A bench microscope tilts on a hinge bolt through a fork. This part is the nut on that bolt and the handle that tightens it.

Datum: the bolt axis and the outer face of the thrust washer under the nut.
- The bolt is M6 and stands 10.8 mm out of the datum face. The pin is in place first, so this part can't be spun on: it is held at its clamped angle, the bolt is screwed into it by its slotted head, and a set screw in the fork then locks the bolt.
- Clamping takes 2.45 N m and puts 2,300 N on the thread. The hand should need no more than 50 N.
- Three conical spring washers lie under the thrust washer. Clamped, they are pressed by 0.375 mm in all, of which 45 degrees of easing gives back 0.125 mm.
- Clamped, the handle points 15 degrees behind straight down. It eases rearwards.
- After 45 degrees of easing the part must stop against a fixed pin, so that the hinge keeps some friction. The pin is 4 mm across, parallel to the bolt, 13 mm straight below its axis, and stands 3.8 mm out of the datum face.
- Indoor use; 300 a year.

The torque sets the handle. At 55 mm from the bolt, 2.45 N m takes 45 N. The arm is 8 mm wide and 5 thick. At the edge of the hub the stress is 45 x 48.5 / 53 = 41 MPa, which leaves brass a wide margin, so I mill the lever from free-cutting brass.

The pin asks for two levels. A short tail lies at the foot of the hub, from 0 to 5 mm, where it overlaps the pin by 3.8 mm. The handle lies at the outer end, from 9 to 14 mm, and passes 5.2 mm clear of the pin's tip. That makes the hub 14 mm long, enough for all of the bolt that stands out.

The tail is 6 mm wide, so it touches when its centre line is asin(5/13) = 22.6 degrees short of the pin. With the 60 degrees that the eased handle stands from straight down, the tail is set 82.6 degrees from the handle. Where the arms leave the 13 mm hub, the corners have a radius of 2.1 mm.

The part in build123d (millimetres):

```python
"""Tilt lever. The nut of the hinge bolt. Down, it clamps the fork with 2,300 N, which holds 8 N m against 3.1 N m of weight.
Eased, its tail meets a pin while the conical washers still press with 1,500 N, which holds 5 N m."""

from math import asin, cos, degrees, radians, sin
from build123d import *

HINGE_THREAD = 6
CLAMP_L, CLAMP_HUB_L, CLAMP_T, CLAMP_ANGLE, CLAMP_THROW = 55, 14, 5, 15, 45
CLAMP_PIN_D = 4
CLAMP_PIN_R = 13
CLAMP_TAIL_W = 6
CLAMP_TAIL = -CLAMP_ANGLE - CLAMP_THROW - degrees(asin((CLAMP_PIN_D + CLAMP_TAIL_W) / 2 / CLAMP_PIN_R))
Z = Vector(0, 0, 1)
CUT = Mode.SUBTRACT


def frame(at, along, x_dir=None):
    return Plane(origin=at, x_dir=x_dir, z_dir=along).location


def polar(r, angle, z=0):
    return Vector(r * cos(radians(angle)), r * sin(radians(angle)), z)


def rod(d, at, along, length, mode=Mode.ADD):
    with Locations(frame(at, along)):
        Cylinder(d / 2, length, align=(Align.CENTER, Align.CENTER, Align.MIN), mode=mode)


def hole(d, at, along, depth):
    rod(d, at, along, depth, CUT)


def arm(to, width):
    """A sketch of an arm with a round end, from the axis to a point."""
    SlotCenterPoint(Vector(to) / 2, to, width)


def blend(sketch, r, radius):
    """Rounds the corners in which arms leave a ring of radius r."""
    fillet([v for v in sketch.vertices() if abs(Vector(v.X, v.Y).length - r) < 1e-4 and abs(v.Y) > 1e-4], radius)


with BuildPart() as lever:
    for level, to, width in ((CLAMP_HUB_L - CLAMP_T, (CLAMP_L, 0), 8), (0, polar(CLAMP_PIN_R, CLAMP_TAIL), CLAMP_TAIL_W)):
        with BuildSketch(Plane.XY.offset(level)) as plan:
            Circle(6.5)
            arm(to, width)
            blend(plan, 6.5, 2.1)
        extrude(amount=CLAMP_T)
    rod(13, (0, 0, 0), Z, CLAMP_HUB_L)
    hole(HINGE_THREAD, (0, 0, 0), Z, CLAMP_HUB_L)

result = lever.part
```
